We hang a small steel box for twelve spice jars, 2 kg in all, on the end of an outdoor cart. One folded piece already forms its floor and both ends. Your part is the front wall.

Datum is the centre of the front's outer face. The folded piece's end faces are at 174.2 mm to each side. Its floor's underside is 61.2 mm below, and the tops of its two short upper flanges, one at each end, are 61.2 mm above. Its front edge lies 1.6 mm behind the datum face.

Four 3 mm rivets join the two, upright, 9 mm behind the datum face and 166 mm to each side, through the floor and through the upper flanges.

The cook reaches over this wall all the time and wants to see which jar is which. 10,000 a year.

Two kilograms of jars need little metal, so the wall is 0.8 mm DC01 sheet, stiffened by its folds and powder coated.

Most of the folds also locate the neighbour. A 15 mm ledge runs under the floor, 8 mm returns wrap the ends, and two tabs, 17 mm wide, lie on the upper flanges. The rivets then mainly hold the pieces together, while the ledge carries the floor. Their holes are 3.3 mm. The overall size is 350 x 124 mm.

Along the top, between the tabs, a 10 mm lip turns outwards. It stiffens the edge that hands lean on and keeps the opening free; its corners are rounded to 6 mm. A plain lip would end in a bare 0.8 mm sheet edge that faces the cook and can cut a hand or forearm, and powder covers such an edge only thinly. So the lip ends in a hem: the sheet folds back 5 mm under it, along the straight 292 mm between the rounded corners, whose own edges stand 1.2 mm further back. A forearm that slides along the lip meets the hem's two ends there, so these are deburred and smoothed as well as the corners. The hem stays open by one sheet thickness, so that the pretreatment rinses out before the powder goes on. It stops 5 mm short of the wall, which leaves room for the punch that bends the lip.

Eight windows of 46 x 22 mm, in two rows, show the jars. Their 4 mm corners suit a piercing punch. The folds stop 3 mm short of each corner, so neighbouring bends do not tear into each other.

The model, in FreeCAD:

```python
"""Box front."""

import math
import FreeCAD as App
import Part
from FreeCAD import Vector

RELIEF = 3
RIVET_HOLE = 3.3
BOX_LENGTH = 350
BOX_HEIGHT = 124
BOX_SHEET = 0.8
BOX_RETURN, BOX_LEDGE, BOX_TAB, BOX_LIP, BOX_RIVET_IN = 8, 15, 20, 10, 9
BOX_LIP_HEM = 5  # leaves room for the punch that bends the lip
BOX_WINDOW = 46
BOX_WINDOW_HEIGHT = 22
BOX_WINDOW_PITCH = 75
BOX_ROW_PITCH = 48
SIDES = (-1, 1)


def extrude_profile(curves, length):
    """Extrude a closed YZ profile along x, centred on the origin."""
    face = Part.Face(Part.Wire([c.toShape() for c in curves]))
    return face.extrude(Vector(length, 0, 0)).translated(Vector(-length / 2, 0, 0))


def flange(edge, end, length):
    """A flange bent off the sheet along x: its outer face at y = edge, its free end at height end; the inside radius is one thickness."""
    t = BOX_SHEET
    s, up = math.copysign(1, edge), math.copysign(1, end)
    outer = 0 if end > 0 else t
    center = Vector(0, edge - s * 2 * t, outer + up * 2 * t)
    middle = Vector(0, s, -up).normalize()  # from the bend's centre to the middle of its arcs
    p1 = Vector(0, edge - s * RELIEF, outer)
    p2 = Vector(0, edge - s * 2 * t, outer)
    p3 = Vector(0, edge, outer + up * 2 * t)
    p4 = Vector(0, edge, end)
    p5 = Vector(0, edge - s * t, end)
    p6 = Vector(0, edge - s * t, outer + up * 2 * t)
    p7 = Vector(0, edge - s * 2 * t, outer + up * t)
    p8 = Vector(0, edge - s * RELIEF, outer + up * t)
    return extrude_profile(
        [
            Part.LineSegment(p1, p2),
            Part.Arc(p2, center + middle * (2 * t), p3),
            Part.LineSegment(p3, p4),
            Part.LineSegment(p4, p5),
            Part.LineSegment(p5, p6),
            Part.Arc(p6, center + middle * t, p7),
            Part.LineSegment(p7, p8),
            Part.LineSegment(p8, p1),
        ],
        length,
    )


def end_edges(shape, z):
    """The short edges across the sheet, parallel to y, at height z."""
    return [
        e for e in shape.Edges
        if e.BoundBox.XLength < 0.001 and abs(e.BoundBox.Center.z - z) < 0.001
    ]


def box_wall():
    """Origin in the middle of the outer face; y up, z into the box. Returns at the ends, a ledge below, two rivet tabs above."""
    length, height = BOX_LENGTH - 2 * RELIEF, BOX_HEIGHT - 2 * RELIEF
    wall = Part.makeBox(length, height, BOX_SHEET, Vector(-length / 2, -height / 2, 0))
    flanges = [flange(-BOX_HEIGHT / 2, BOX_LEDGE, length)]
    for s in SIDES:
        end_return = flange(s * BOX_LENGTH / 2, BOX_RETURN, height)
        flanges.append(end_return.rotated(Vector(0, 0, 0), Vector(0, 0, 1), -90))
        tab = flange(BOX_HEIGHT / 2, BOX_LEDGE, BOX_TAB - RELIEF)
        flanges.append(tab.translated(Vector(s * (BOX_LENGTH - RELIEF - BOX_TAB) / 2, 0, 0)))
    wall = wall.multiFuse(flanges).removeSplitter()
    wall = wall.makeFillet(3, end_edges(wall, BOX_LEDGE))
    rivets = [
        Part.makeCylinder(
            RIVET_HOLE / 2,
            2 * BOX_HEIGHT,
            Vector(s * (BOX_LENGTH / 2 - BOX_RIVET_IN), -BOX_HEIGHT, BOX_RIVET_IN),
            Vector(0, 1, 0),
        )
        for s in SIDES
    ]
    return wall.cut(rivets)


t = BOX_SHEET
edge, fold = BOX_HEIGHT / 2, 1.5 * t - BOX_LIP  # the lip is flat as far as the hem's fold
lip_length, corner = BOX_LENGTH - 2 * (BOX_TAB + RELIEF), 6  # the corners and the hem's ends are deburred and smoothed
lip = flange(edge, fold, lip_length)

# folded back under the lip, open by one thickness
h1 = Vector(0, edge, fold)
h2 = Vector(0, edge - 3 * t, fold)
h3 = Vector(0, edge - 3 * t, BOX_LIP_HEM - BOX_LIP)
h4 = Vector(0, edge - 2 * t, BOX_LIP_HEM - BOX_LIP)
h5 = Vector(0, edge - 2 * t, fold)
h6 = Vector(0, edge - t, fold)
hem = extrude_profile(
    [
        Part.Arc(h1, Vector(0, edge - 1.5 * t, fold - 1.5 * t), h2),
        Part.LineSegment(h2, h3),
        Part.LineSegment(h3, h4),
        Part.LineSegment(h4, h5),
        Part.Arc(h5, Vector(0, edge - 1.5 * t, fold - 0.5 * t), h6),
        Part.LineSegment(h6, h1),
    ],
    lip_length - 2 * corner,
)

wall = box_wall().fuse(lip).removeSplitter()
wall = wall.makeFillet(corner, end_edges(wall, fold)).fuse(hem)

window = Part.makeBox(
    BOX_WINDOW, BOX_WINDOW_HEIGHT, t, Vector(-BOX_WINDOW / 2, -BOX_WINDOW_HEIGHT / 2, 0)
)
window = window.makeFillet(4, [e for e in window.Edges if e.BoundBox.ZLength > t / 2])
windows = [
    window.translated(Vector((i - 1.5) * BOX_WINDOW_PITCH, s * BOX_ROW_PITCH / 2, 0))
    for i in range(4)
    for s in SIDES
]

result = wall.cut(windows).removeSplitter()
Part.show(result)
```
